A ring-shaped motor driver board, 66 mm across, is screwed down on an aluminium ledge inside a joint housing. Something must keep the board's underside, at up to 55 V, off the metal and still pass its heat. The ledge runs from 55 mm bore to a 66.4 mm recess, and the board's underside lies 0.5 mm above it. On a 60 mm circle, counted from the board's centre, pass two M2 screws at −155° and 45°, three 1.4 mm motor pins at −130°, −88° and −46°, and two 0.6 mm sensor pins at 150° and 155°. Under each motor pin's soldered land the ledge has a 3.8 mm hole. 9,000 are needed a year.

The part must insulate and conduct heat in a gap of 0.5 mm, so it is heat-conducting silicone sheet of that thickness, cut with a steel-rule die. A flat ring with round holes needs nothing more.

The outside is 66 mm, which leaves 0.2 mm all round in the recess. The bore is 54.6 mm, so the sheet stands 0.2 mm past the ledge's edge and no bare corner faces the board.

The motor pins get 2.6 mm holes. That clears each pin by 0.6 mm for its solder, yet the sheet still covers the rim of the 3.8 mm hole below by 0.6 mm. The sensor pins get 1.4 mm holes; they stand 2.6 mm apart, so 1.2 mm of sheet is left between them. The screw holes are 2.2 mm. The screws clamp the ring with the board, and it needs no adhesive.

The part in build123d (millimetres):

```python
"""Large board insulator. Heat-conducting silicone sheet between the driver and the housing's ledge."""

from types import SimpleNamespace
from build123d import *

SMALL = SimpleNamespace(
    name="Small", outside=56, gear_end=22, spigot=50, ring=42, ring_bore=38, pin_screw=3, pin_angles=(30, 150, 270), nut_thread=50, nut_chamfer=2.5, nut_metal="aluminium 7075-T6",
    roller_bore=35, roller=46, roller_wide=5, flange=40, flange_thick=5, flange_bore=17, flange_circle=27, screw=3, flange_grip=9, seat=3, lip=38, dowel_in=3, wave_strip=0.25, wave_free=1.4, seal_wide=2,
    stator=50, stator_bore=30, hub=24, bearing="6801", journal=12, ball=21, boss=23.4, sun_stub=10, tube=7, rear_circle=50, rear_angles=(45, 135, 225, 315),
    rear_seat=3.5, rear_grip=4.5, thick_rear=5.5, thick_seat=7, board=44, board_hole=10, ledge=34, pin_circle=39, magnet=21, slot=6, window=42,
    phases=(-123, -83, -43), bridge=30.8, bridge_wide=4, thermistor=(138, 145), board_screws=(-150, 30), cover_edge=7.5, collar=5.2, clips={180: "thin", 0: "thin"})
LARGE = SimpleNamespace(
    name="Large", outside=84, gear_end=27, spigot=77, ring=70, ring_bore=63, pin_screw=4, pin_angles=(30, 90, 150, 210, 270, 330), nut_thread=80, nut_chamfer=0.8, nut_metal="alloy steel 42CrMo4",
    roller_bore=60, roller=76, roller_wide=8, flange=66, flange_thick=6, flange_bore=30, flange_circle=48, screw=4, flange_grip=11, seat=5, lip=64, dowel_in=5, wave_strip=0.3, wave_free=1.6, seal_wide=3,
    stator=75, stator_bore=55, hub=47, bearing="6803", journal=17, ball=26, boss=30, sun_stub=14, tube=10, rear_circle=75, rear_angles=(30, 90, 150, 210, 270, 330),
    rear_seat=4, rear_grip=6, thick_rear=10, thick_seat=9, board=66, board_hole=13, ledge=55, pin_circle=60, magnet=24, slot=8, window=62,
    phases=(-130, -88, -46), bridge=49, bridge_wide=6, thermistor=(150, 155), board_screws=(-155, 45), cover_edge=10, collar=5, clips={})
ROLLER_FRONT = 3
RING_PROUD = 0.4
STATOR_LONG = 20
BALL_WIDE = 5
REAR_COVER = 1
WAVE_ROOM = 1
INSULATOR = 0.5
for u in (SMALL, LARGE):
    u.roller_back = ROLLER_FRONT + u.roller_wide
    u.stator_front = u.gear_end + 2
    u.nose, u.nut_back = ROLLER_FRONT + RING_PROUD, u.roller_back + 2
    u.nose_back = u.nut_back + 0.5
    u.joint = u.nose_back + 2.5
    u.pin_depth = u.gear_end - 3.25
    u.front_ball = u.gear_end + 1 + WAVE_ROOM + BALL_WIDE
    u.wall_front = u.stator_front + STATOR_LONG + 0.5
    u.wall_back = u.wall_front + 1.5
    u.board_depth = u.wall_back + 3.6
    u.tube_end = u.wall_back + 3.2
    u.carrier_front = u.flange_thick
    u.rim = u.wall_back + 8
    u.long = u.rim + REAR_COVER


def circle_of(diameter, angles, z=0):
    return [Rot(0, 0, a) * Pos(diameter / 2, 0, z) for a in angles]


def turned(*corners, mode=Mode.ADD):
    """Revolves a section, given as (diameter, z) corners, about z."""
    return revolve(Face(Wire.make_polygon([(d / 2, 0, z) for d, z in corners])), Axis.Z, mode=mode)


def ring(bore, outside, low, high, edge=0):
    if not edge:
        return turned((bore, low), (outside, low), (outside, high), (bore, high))
    a, b = bore + 2 * edge, outside - 2 * edge
    return turned((bore, low + edge), (a, low), (b, low), (outside, low + edge), (outside, high - edge), (b, high), (a, high), (bore, high - edge))


def rod(at, diameter, low, high):
    return at * Solid.make_cylinder(diameter / 2, high - low, Plane.XY.offset(low))


def drill(places, diameter, deep, above=0):
    """Holes down the z axis of each place."""
    add([rod(at, diameter, -deep, above) for at in places], mode=Mode.SUBTRACT)


u = LARGE

with BuildPart() as p:
    ring(u.ledge - 0.4, u.board, -INSULATOR, 0)
    for angles, hole in ((u.board_screws, 2.2), (u.phases, 2.6), (u.thermistor, 1.4)):
        drill(circle_of(u.pin_circle, angles), hole, INSULATOR)

result = p.part
```
